- Holds the two frame plates of a small racing quadcopter 35 mm apart. Eight per craft, 2,400 a year.
- Datum: the lower end face, axis upright.
- Lower end: an M3 screw comes up through the plate and enters by 6 mm.
- Upper end, at 35 mm: an M3 screw enters by 4 mm.
- The axis is 4 mm from the plates' edges, and this piece mustn't stick out beyond them.
- On the front two, a camera housing is pushed down from above and grips by spring. Its bore will be made to suit.
- Load: the plate above carries 17 N at full thrust, shared by the eight; crashes add knocks from the side.
- Outdoor use. Every gram counts.

A plain round post lets the camera housing slide down it, which a hexagon with its corners would hinder. At 5 mm diameter there is 1 mm of wall round the M3 thread. Even if one post took the whole 17 N, the 12.6 mm² left at the thread would see only 1.4 MPa.

Aluminium 6061-T6 bar gives a post of about 1.5 g; steel would add some 23 g over the eight. Each is sawn, faced to 35 mm, drilled and tapped from both ends, then anodised.

Both ends are alike, so it can't be fitted upside down. The threads are 8 mm deep, which takes the 6 mm screw entry with 2 mm to spare. The drilled holes go 2.5 mm deeper for the tap's lead and leave 14 mm solid in the middle. A small countersink starts the screw, and a 0.2 mm chamfer outside starts the housing.

CAD program (build123d, mm):

```python
"""Standoff."""

from build123d import *

UP = (Align.CENTER, Align.CENTER, Align.MIN)
M3 = 3
M3_PITCH = 0.5
GAP = 35
POST_D, POST_EDGE = 5, 0.2
POST_THREAD, POST_DRILL = 8, 10.5  # depths

core = M3 - M3_PITCH
with BuildPart() as post:
    Cylinder(POST_D / 2, GAP, align=UP)
    chamfer(post.edges().filter_by(GeomType.CIRCLE), POST_EDGE)
    with Locations(Location((0, 0, GAP)), Location((0, 0, 0), (180, 0, 0))):
        CounterSinkHole(M3 / 2, M3 / 2 + POST_EDGE, POST_THREAD, 90)
        Hole(core / 2, POST_DRILL)

result = post.part
```
